- Fixed arm that holds two wire wheels: one under the work, one at the column. 60 a year.
- Datum: the vertical wire at the front wheel's axis height; x away from the column, y backward, z up.
- Column face: y 50, x -736 to -552. It has M10 threads at x -685 and -590, z -8, and at x -590, z +27; 8 mm dowels stand 12 mm out of it at x -722 and -566, z +15. Hose and lead come out of a 20 mm hole at x -644, z -11. Below z -45 the column's foot reaches forward to y 0.
- Front wheel head: underside z -28, rear face x -82; M5 screws come down at x -72, y ±16.
- Rear wheel head: x -735 to -620, y ±25, underside z +11; M5 screws from above at x -710 and -630, y 17. Behind it a live bearing's cap, 26 mm across, reaches y 35 at x -690, z +33.
- The live wire runs at y 0 from (x -54, z -20) to (x -690, z +53). A hose and a lead go along.
- Beyond x -530, moving parts leave z -45 to +71 and y ±48.
- Wire pull 8 to 12 N; emulsion.

The wire stands 552 mm from the column, and must not shift when its pull changes. GJL-300 is cast from a foam pattern, which needs no draft or core box, then aged, milled and painted.

The section is a channel 56 mm wide, open to the front, with an 18 mm web. It shelters wire, hose and lead; the wire stays 10 mm from the web and at least 7 mm above the floor. Even if the whole reach had the channel's smallest section, a 4 N change would bend it 4 x 552³ / (3 x 115,000 x 900,000) = 0.002 mm.

The height falls from 100 mm at the column to about 60 near the tip. The underside clears the moving parts below by 3 mm, the top those above by 14.

At the column a recess takes the rear head, with 3 mm of air round the live bearing's cap. A 14 mm slot in the top lets the wire rise to its wheel.

The part in OpenSCAD (millimetres):

```openscad
// Lower arm.

$fn = 96;
eps = 0.01;

DOWEL_SLIP = 0.03;

CLIP_BAND = 1.2;
COLUMN_X = -644;

WAY_HALF = 92;
WAY_Y = 50;
WHEEL_R = 20;
HOLDER_HALF = 25;
WHEEL_SLOT = 7;
HOLDER_Z = [-22, 28];
REAR_WHEEL_CAP = 26;
CAP_TOP = HOLDER_HALF + 10;
LOWER_HEAD_TAIL = -62;
REAR_HEAD_X = [-45, 70];
LOWER_HEAD = [-WHEEL_R, 0, 831];
REAR_HEAD = [-690, 0, 864];
LOWER_HEAD_SCREWS = [for (y = [-16, 16]) [LOWER_HEAD.x - 52, y]];
REAR_HEAD_SCREWS = [for (x = [-20, 60]) REAR_HEAD + [x, 17, HOLDER_Z[0]]];  // from above, so that the head comes off the mounted arm for a change of wheel
LOWER_ARM_HALF = 28;
LOWER_ARM_Z = [788, 888];
LOWER_ARM_AT = [COLUMN_X, WAY_Y, LOWER_ARM_Z[0]];
LOWER_SEAT = [LOWER_HEAD.x + LOWER_HEAD_TAIL, LOWER_HEAD.z - HOLDER_Z[1], 30];  // the lower head's corner in x and z, and the ledge under it
REAR_RECESS = [[REAR_HEAD_X[0] - 10, REAR_HEAD_X[1] + 7], [HOLDER_Z[0], HOLDER_Z[1] + 10], 6];
TERMINAL_AT = [-716, 10, 824];
LOWER_ARM_GRIP = 26;
LOWER_ARM_SCREWS = [for (p = [[-685, 823], [-590, 823], [-590, 858]]) [p[0], WAY_Y - LOWER_ARM_GRIP, p[1]]];
LOWER_ARM_DOWELS = [for (x = [COLUMN_X - 78, COLUMN_X + 78]) [x, WAY_Y - 12, 846]];

HOSE_HOLE = 20;
HOSE_EXIT = [COLUMN_X, WAY_Y, 820];
HOSE_CLIPS = [for (x = [-520, -425, -330]) [x, TERMINAL_AT.y, 825]];


// An outline in x and z, extruded between limits in y.
module prism_y(limits) {
    translate([0, limits[1], 0])
        rotate([90, 0, 0])
            linear_extrude(limits[1] - limits[0])
                children();
}

// A rectangle between limits, its corners rounded by r.
module rounded_rect(us, vs, r) {
    offset(r = r)
        offset(delta = -r)
            translate([us[0], vs[0]])
                square([us[1] - us[0], vs[1] - vs[0]]);
}

// Places a tool at a point, its z turned toward the back.
module facing_back(p) {
    translate(p) rotate([-90, 0, 0]) children();
}

// A clearance hole up from the head's seat, with a counterbore of the depth sunk.
module clear(hole, counterbore, grip, sunk) {
    translate([0, 0, -sunk]) cylinder(d = counterbore, h = sunk);
    translate([0, 0, -eps]) cylinder(d = hole, h = grip + 2 * eps);
}

// A blind tapped hole: tapped 1.5 pitches past the screw's tip and drilled 2 more.
module tap(d, pitch, reach) {
    depth = reach + 1.5 * pitch;
    translate([0, 0, -eps]) {
        cylinder(d = d, h = depth + eps);
        cylinder(d = d - pitch, h = depth + 2 * pitch + eps);
    }
}

module lower_arm_casting() {
    x0 = COLUMN_X - WAY_HALF;
    x1 = COLUMN_X + WAY_HALF;
    low = LOWER_ARM_Z[0];
    top = LOWER_ARM_Z[1];
    tip = LOWER_SEAT[0];
    seat = LOWER_SEAT[1];
    ledge = LOWER_SEAT[2];

    difference() {
        union() {
            prism_y([-LOWER_ARM_HALF, LOWER_ARM_HALF])
                polygon([
                    [x0, low], [x1, low], [x1 + 50, low + 10],
                    [tip - 45, low + 10], [tip - 25, low + 1],
                    [tip + ledge, low + 1], [tip + ledge, seat], [tip, seat],
                    [tip, top - 32], [-400, top], [x0, top]
                ]);
            translate([x0, 0, low])
                cube([x1 - x0, WAY_Y, top - low]);
        }

        prism_y([-LOWER_ARM_HALF - eps, TERMINAL_AT.y])
            polygon([
                [x0 - eps, low + 19], [tip + eps, low + 19],
                [tip + eps, top - 44], [tip, top - 44],
                [-400, top - 12], [x0 - eps, top - 12]
            ]);

        translate(REAR_HEAD) {
            prism_y([-LOWER_ARM_HALF - eps, HOLDER_HALF])
                rounded_rect(REAR_RECESS[0], REAR_RECESS[1], REAR_RECESS[2]);
            // keeps the iron off the live bearing seat and its cap
            prism_y([HOLDER_HALF - eps, CAP_TOP + 3])
                rounded_rect([-REAR_WHEEL_CAP / 2 - 3, REAR_WHEEL_CAP / 2 + 3],
                             [-REAR_WHEEL_CAP / 2 - 3, top - low], 12);
            // the wire rises to the wheel here
            linear_extrude(top - low)
                rounded_rect([0, 2 * REAR_HEAD_X[1]], [-WHEEL_SLOT, WHEEL_SLOT], 6);
        }
    }
}

// Sizes above have the brief's x and y, but their z is 831 higher: the front wheel's axis lies at z 831.
// The piece's own origin lies at LOWER_ARM_AT, which is x -644, y 50, z -43 from the brief's datum.
translate(-LOWER_ARM_AT)
difference() {
    lower_arm_casting();

    // M10 screws to the column
    for (p = LOWER_ARM_SCREWS)
        facing_back(p) clear(11, 18, LOWER_ARM_GRIP, 20);

    // M5 through the ledge, for the lower head
    for (p = LOWER_HEAD_SCREWS)
        translate([p.x, p.y, LOWER_ARM_Z[0]])
            cylinder(d = 5, h = LOWER_SEAT[1] - LOWER_ARM_Z[0] + eps);

    facing_back([HOSE_EXIT.x, 0, HOSE_EXIT.z])
        cylinder(d = HOSE_HOLE, h = WAY_Y + eps);

    // M5 for the rear head, M6 for the terminal stud, M4 for the hose clips
    for (p = REAR_HEAD_SCREWS)
        translate(p) rotate([180, 0, 0]) tap(5, 0.8, 50 - 42);
    facing_back(TERMINAL_AT) tap(6, 1, 8);
    for (p = HOSE_CLIPS)
        facing_back(p) tap(4, 0.7, 8 - 2 * CLIP_BAND);

    // Dowel holes, 2 deeper than the pins
    for (p = LOWER_ARM_DOWELS)
        facing_back(p - [0, 2, 0])
            cylinder(d = 8 + DOWEL_SLIP, h = 2 + 24 + 2);
}
```
